An arm's cables, a bundle about 10 mm thick, run down through a robot's shoulder reducer, together with the air drawn from the arm. Inside the reducer a hollow shaft spins at up to 2,540 rpm. Something must keep the cables off it. Heights are from the top of the reducer's output ring.

- The output ring turns with the arm. Its end face reaches from 45 to 85 mm in diameter.
- A flange bolted over it leaves a gap of 2 mm above that face, then continues as a bore of 36 mm, 8.5 long.
- The hollow shaft has a bore of 36 mm and begins 1 mm below the ring's top.
- A belt pulley on the shaft's lower end has a bore of 33 mm and ends 85 mm down.
- The cables twist by half a turn each way, and must not be chafed.
- Cleanroom of ISO class 4; 40 a year.

The guard must not spin with the shaft, so it is held by the output ring, which turns only with the arm. The cables are held still below the reducer, so they slide in the guard, but by half a turn each way at most. A collar, 57 mm across and 1.8 to 1.9 thick, lies in the gap under the flange and is trapped there without screws. It has 0.1 to 0.2 mm of play, because a collar of the full 2 mm, turned slightly too thick, would hold the flange off its seat on the reducer, and the flange carries the arm. Above the collar a spigot of 35.9 mm, 5 long, centres the tube in the flange's bore.

Below the collar the tube is 31 mm across. That leaves 2.5 mm to the spinning shaft and 1 mm in the pulley's bore. It is 86 mm long and ends 1 mm below the pulley, so the cables come out past everything that spins. The collar's play lets the cables tilt the tube, but its lower end moves by only about 0.2 x 86 / 57 = 0.3 mm, and stays clear of the pulley.

The wall is 2 mm, which leaves a bore of 27 mm. The bundle fills about a seventh of it, and the rest is free for air. Both ends of the bore have a 0.8 mm chamfer, because the twisting cables lean on them.

Acetal is smooth against cable jackets and needs no coating that could flake. At forty a year the tube is turned from 60 mm bar.

The model, in FreeCAD:

```python
"""Shoulder guard tube."""

import FreeCAD as App
import Part
from FreeCAD import Vector

# shoulder gear
FACE = 38
PILOT = 12.5
SHAFT = 45
HOLLOW = 36
COLLAR_T = 1.85  # 1.8 to 1.9, so that it has play in the gap of 2 under the flange
GUARD_PLAY, GUARD_BORE = 5, 9  # both come off the hollow shaft's bore
TOOTH_FACE = 12  # width of the pulley's teeth
RIM_T = 1.5
BELT_OFF = 23  # middle of the belt from a 60 mm motor's flange
MOTOR_PLATE_T = 8
DECK_T = 20
LUG_T = 8
SHOULDER_BELT_DROP = DECK_T - LUG_T - MOTOR_PLATE_T + BELT_OFF


def disc(d, z0, z1):
    return Part.makeCylinder(d / 2, z1 - z0, Vector(0, 0, z0))


length = FACE + PILOT + SHOULDER_BELT_DROP + TOOTH_FACE / 2 + RIM_T + 1
bore_d = HOLLOW - GUARD_BORE

p = disc(SHAFT + 12, 0, COLLAR_T).multiFuse([
    disc(HOLLOW - GUARD_PLAY, -length, 0),
    disc(HOLLOW - 0.1, COLLAR_T, COLLAR_T + 5),
])
p = p.cut(disc(bore_d, -length, COLLAR_T + 5)).removeSplitter()
bore_edges = [e for e in p.Edges
              if isinstance(e.Curve, Part.Circle) and abs(e.Curve.Radius - bore_d / 2) < 1e-6]
p = p.makeChamfer(0.8, bore_edges)

result = p
Part.show(result)
```
